- Holds the mesh panels of a machine's safety fence upright.
- Heights are from the floor.
- Below: a 35 mm square tube, fixed to a floor plate, rises to 300 mm; this piece goes over it.
- Panels: 180 to 2,080 mm high, 30 mm thick. They meet it on any of its four sides. M8 bolts pass through at 470 and 1,880 mm for panels along x, and at 380 and 1,790 mm for panels along y.
- The bolts run in welded-in steel sleeves of 12 mm outside diameter, so that tightening cannot crush anything.
- On some of them a cable duct hangs from one 4.8 mm tapping screw at 2,020 mm, on the x side.
- A person leans on it with 500 N at 1,100 mm.
- Mopped floors, spilt drinks.
- 260 a year, all alike.

Square tube gives each panel a flat face, whichever side it arrives from. A 40 x 40 x 2 mm section has a 36 mm bore, which slides over the 35 mm leg with 1 mm to spare for zinc and weld.

It runs from 170 to 2,085 mm, so it overlaps the leg by 130 mm and covers the panels' full height. Leaning with 500 N gives 360 N·m at the lowest sleeve hole, 380 mm up. There, about 2,600 mm³ remain, which means 140 MPa in S235.

The sleeve holes are 12.1 mm. Those in x and y lie at different heights, so bolts never meet inside a corner post. Two 7 mm cross holes in each direction are spare, and a 3.8 mm pilot takes the duct's screw.

With 260 a year, one drilling pattern serves every position. The tube is sawn, drilled, welded to its leg and hot-dip galvanised inside and out.

The part in FreeCAD (millimetres):

```python
"""Post."""

import FreeCAD as App
import Part
from FreeCAD import Vector

POST = 40
POST_Z = (170, 2085)
PANEL_Z = (180, 2080)
PANEL_MID = sum(PANEL_Z) / 2
PANEL_BOLTS = (750, -660)  # from the panels' middle height; the signs turn over for panels along y, so that bolts pass clear of each other in a corner post
SPARE_HOLE, SPARE_HOLES = 7, (-800, 800)  # right through the post in x and in y, from the panels' middle height
SLEEVE_HOLE = 12.1
DUCT_SCREW_Z = 2020
RIGHT = Vector(1, 0, 0)
REAR = Vector(0, 1, 0)
ALONG = {"x": RIGHT, "y": REAR}


def half(size):
    return -size / 2, size / 2


def drill(shape, axis, d, span, heights):
    for z in heights:
        start = ALONG[axis] * min(span) + Vector(0, 0, z)
        shape = shape.cut(Part.makeCylinder(d / 2, abs(span[1] - span[0]), start, ALONG[axis]))
    return shape


def rounded_bar(w, h, radius, span):
    length = span[1] - span[0]
    bar = Part.makeBox(w, h, length, Vector(-w / 2, -h / 2, span[0]))
    return bar.makeFillet(radius, [e for e in bar.Edges if e.BoundBox.ZLength > length / 2])


def box_section(w, h, wall, span):
    """EN 10219 hollow section; its corner radius is two walls."""
    outside = rounded_bar(w, h, 2 * wall, span)
    return outside.cut(rounded_bar(w - 2 * wall, h - 2 * wall, wall, span))


POST_WALL = 2


def make_post():
    post = box_section(POST, POST, POST_WALL, POST_Z)
    post = drill(post, "x", SLEEVE_HOLE, half(POST), [PANEL_MID + z for z in PANEL_BOLTS])
    post = drill(post, "y", SLEEVE_HOLE, half(POST), [PANEL_MID - z for z in PANEL_BOLTS])
    for axis in "xy":
        post = drill(post, axis, SPARE_HOLE, half(POST), [PANEL_MID + z for z in SPARE_HOLES])
    post = drill(post, "x", 3.8, (POST / 2 - POST_WALL, POST / 2), [DUCT_SCREW_Z])  # pilot for a tapping screw
    return post


result = make_post()
Part.show(result)
```
